- One stiff face of the end plate of a folding linkage, in a hopping robot of about one gram. A plate has one on each side of a 0.023 mm hinge film.
- Datum: plate centre. Hinge lines lie at y = ±2.3 mm, each 9 mm long and centred on x = 0, and at x = 4.8 mm, 4 mm long.
- The links' edges are toothed: on the first, third and fifth fifths of each hinge they end 0.15 mm from the line, elsewhere 0.3 mm.
- The film needs 0.3 mm free between the nearest edges.
- A pad from x = -4.5 to 3.7 mm, 2.6 mm wide, is bonded over the outer face.
- The plate passes a moment of up to 1.9 N mm to the side legs.
- 40 a year.

The three hinge lines leave a plate of 9 by 4 mm once its edges stand back 0.3 mm. I cut it by laser from 0.122 mm phenolic laminate, as part of a whole layer, so it is never handled alone and its edges stay aligned with the links.

Toward each leg it has two teeth, on the second and fourth fifths, which reach to 0.15 mm from the hinge line. They face the links' notches, and the nearest edges on the two sides leave the 0.3 mm that the film needs.

The middle is cut away, 6.8 by 2 mm, because the film and the pad already close it. What remains is a rim 1 mm wide along the side hinges and 1.1 mm at the ends. The pad overlaps that rim by at least 0.3 mm all round, so the moment passes from the pad into the rim.

The model, in build123d:

```python
"""Plate skin."""

from build123d import *

CARBON = 0.122
WIDE, NARROW = 9, 4  # widths of the side legs and the rear leg; also the plates' length and width
SETBACK = 0.3  # of a hinge from the sides of the next leg
TEETH = 5  # teeth and notches along a hinge
TOOTH_GAP, NOTCH_GAP = 0.15, 0.3  # from the hinge line to a tooth's tip and to a notch's floor; the film bends between the tips of the teeth
PLATE_WINDOW_L, PLATE_WINDOW_W = 6.8, 2  # in the skins only: the film runs through unbroken, so no glue gets between the plates
SIDE_HINGE, REAR_HINGE = NARROW / 2 + SETBACK, WIDE / 2 + SETBACK
LEGS = {"near": (-90, SIDE_HINGE, WIDE), "far": (90, SIDE_HINGE, WIDE), "rear": (0, REAR_HINGE, NARROW)}  # heading, hinge, width
FROM_LEFT = (Align.MIN, Align.CENTER)


def castellate(width, edge, way, odd):
    """The teeth of one side of a hinge at x = edge, on a plate that lies toward way: the odd or the even ones."""
    pitch = width / TEETH
    with Locations(*[(edge + way * (TOOTH_GAP + NOTCH_GAP) / 2, (k + 0.5) * pitch - width / 2) for k in range(0 if odd else 1, TEETH, 2)]):
        return Rectangle(NOTCH_GAP - TOOTH_GAP, pitch, mode=Mode.PRIVATE)


with BuildPart() as skin:
    with BuildSketch():
        with Locations((-WIDE / 2, 0)):
            Rectangle(WIDE / 2 + REAR_HINGE - NOTCH_GAP, 2 * (SIDE_HINGE - NOTCH_GAP), align=FROM_LEFT)
        Rectangle(PLATE_WINDOW_L, PLATE_WINDOW_W, mode=Mode.SUBTRACT)
        for turn, hinge, width in LEGS.values():
            add(castellate(width, hinge, -1, odd=False), rotation=turn)
    extrude(amount=CARBON)

result = skin.part
```
